This part spreads the light of a pet camera's lamp and holds the lamp together in the visor. Datum: centre of the ball-shaped body, z outward along the lamp's axis, y along the lamp.

- Visor: polycarbonate, inner radius 45 mm, hole 8.4 x 16.8 mm at the skin. On the side away from the camera (+x) the hole flares inward at 40° to z, and reaches x = 6.5 at the visor's inside. The part goes in from behind and stays for good.
- Window: 1.1 mm thick, outer radius 47.5 mm, rests on this part. Its two light pipes, up to 2.4 mm across, come down at x = ±2.1, y = 0.
- Lamp board: 10 x 25 x 0.8 mm, front at z = 42.3, 1.8 mm holes at y = ±10. White LEDs at y = ±4.6, infrared LEDs under the pipes.
- The board must be held without screws.
- Two per product, 120,000 a year.

The visor is polycarbonate, so I mould the reflector in white polycarbonate and weld it in from behind. A flange of 24 x 11 mm stops against the visor's inside at both ends and on the camera's side; on the other side the flared hole reaches 1 mm past the flange. A neck stands in the hole up to 46.4 mm radius, where the window is glued on.

The weld is ultrasonic and needs a ridge to melt: a plain flange would lie against the visor with its whole face, and would melt late and unevenly. So the flange's outer face has a ridge across each end, at y = ±10, 6 mm long and with a 90° tip. Its crest is straight and the visor's inside is round, so it stands 0.4 mm high in the middle and 0.5 mm at its ends. The model shows it unmelted; the weld melts it down until the flange meets the visor.

Each white LED has a cup that opens from 3 to 6.4 mm in six steps. Between the cups, two bores of 2.8 mm take the infrared LEDs and the window's pipes. About 0.4 mm of wall remains between cup and bore at the thinnest.

Two pegs of 1.6 mm pass through the board. They are moulded straight, then heat-staked into heads of 2.8 mm, so the board needs no screws. Cups, bores and pegs all lie along the draw, and the mould needs no slide.

The model, in CadQuery:

```python
"""Reflector."""

import cadquery as cq

BALL_R = 47.5
PIN_DRAFT = 0.55
VISOR_WALL = 2.5
LAMP_W = 8.4
LAMP_H = 16.8
LAMP_PITCH = 9.2
LAMP_CONE = 6.4
LAMP_RINGS, LAMP_DOT, LAMP_DOT_AT = 6, 0.8, (-3.3, 2.2)
WINDOW_T, INFRARED_X, INFRARED_BORE = 1.1, 2.1, 2.8
LAMP_SEAT, LAMP_PEG_D, LAMP_PEG_Z, LAMP_BOARD = 42.3, 1.6, 10, (10, 25, 0.8)
RIDGE_L, RIDGE_H, RIDGE_ROOT = 6, 0.4, 0.5  # the root lies within the flange


def lamp_ball(r):
    return cq.Workplane(cq.Plane((0, 0, 0), (0, 0, -1), (0, 1, 0))).sphere(r)


staked = True

wide, high, board_t = LAMP_BOARD
seat = cq.Workplane("XY", origin=(0, 0, LAMP_SEAT))

# flange
reflector = seat.slot2D(high - 1, wide + 1, 90).extrude(4, taper=1).intersect(lamp_ball(BALL_R - VISOR_WALL))

# ridges over the pegs, which the weld to the visor melts; drawn unmelted
ridge_z = ((BALL_R - VISOR_WALL) ** 2 - LAMP_PEG_Z**2) ** 0.5
for y in (-LAMP_PEG_Z, LAMP_PEG_Z):
    ridge = (
        cq.Workplane("YZ", origin=(0, y, ridge_z))
        .polyline([(-RIDGE_H - RIDGE_ROOT, -RIDGE_ROOT), (RIDGE_H + RIDGE_ROOT, -RIDGE_ROOT), (0, RIDGE_H)])
        .close()
        .extrude(RIDGE_L / 2, both=True)
    )
    reflector = reflector.union(ridge)

window = seat.slot2D(LAMP_H - 0.3, LAMP_W - 0.1, 90).extrude(5, taper=1).intersect(lamp_ball(BALL_R - WINDOW_T))
reflector = reflector.union(window)

# cup, stepped in rings
throat, rim = cq.Vector(1.5, LAMP_SEAT + 1), cq.Vector(LAMP_CONE / 2, BALL_R - 1.9)
step = (rim - throat) * (1 / LAMP_RINGS)
rings = [
    (throat.x + step.x * (k + corner), throat.y + step.y * k)
    for k in range(LAMP_RINGS)
    for corner in (0, 0.6)
]
cone = (
    cq.Workplane("XZ")
    .polyline([
        (0, LAMP_SEAT - 1),
        (throat.x, LAMP_SEAT - 1),
        *rings,
        (rim.x, rim.y),
        (rim.x + 0.1, BALL_R),
        (0, BALL_R),
    ])
    .close()
    .revolve(360, (0, 0, 0), (0, 1, 0))
)
for y in (-LAMP_PITCH / 2, LAMP_PITCH / 2):
    reflector = reflector.cut(cone.translate((0, y, 0)))

# for the infrared LEDs and their light pipes
reflector = reflector.cut(
    seat.pushPoints([(INFRARED_X, 0), (-INFRARED_X, 0)])
    .circle(INFRARED_BORE / 2)
    .extrude(BALL_R - LAMP_SEAT, taper=-PIN_DRAFT)
)

# two dimples on the camera's side
reflector = reflector.cut(
    cq.Workplane("XY", origin=(0, 0, BALL_R))
    .pushPoints([(LAMP_DOT_AT[0], -LAMP_DOT_AT[1]), (LAMP_DOT_AT[0], LAMP_DOT_AT[1])])
    .circle(LAMP_DOT / 2)
    .extrude(-(WINDOW_T + 0.7))
)

# pegs, staked over the board
head_d, head_h = 2.8, 0.6
pegs = [(0, -LAMP_PEG_Z), (0, LAMP_PEG_Z)]
peg_l = board_t + head_h * (1 if staked else (head_d / LAMP_PEG_D) ** 2)
reflector = reflector.union(seat.pushPoints(pegs).circle(LAMP_PEG_D / 2).extrude(-peg_l))
if staked:
    reflector = reflector.union(
        seat.workplane(offset=-board_t).pushPoints(pegs).circle(head_d / 2).extrude(-head_h)
    )

result = reflector
```
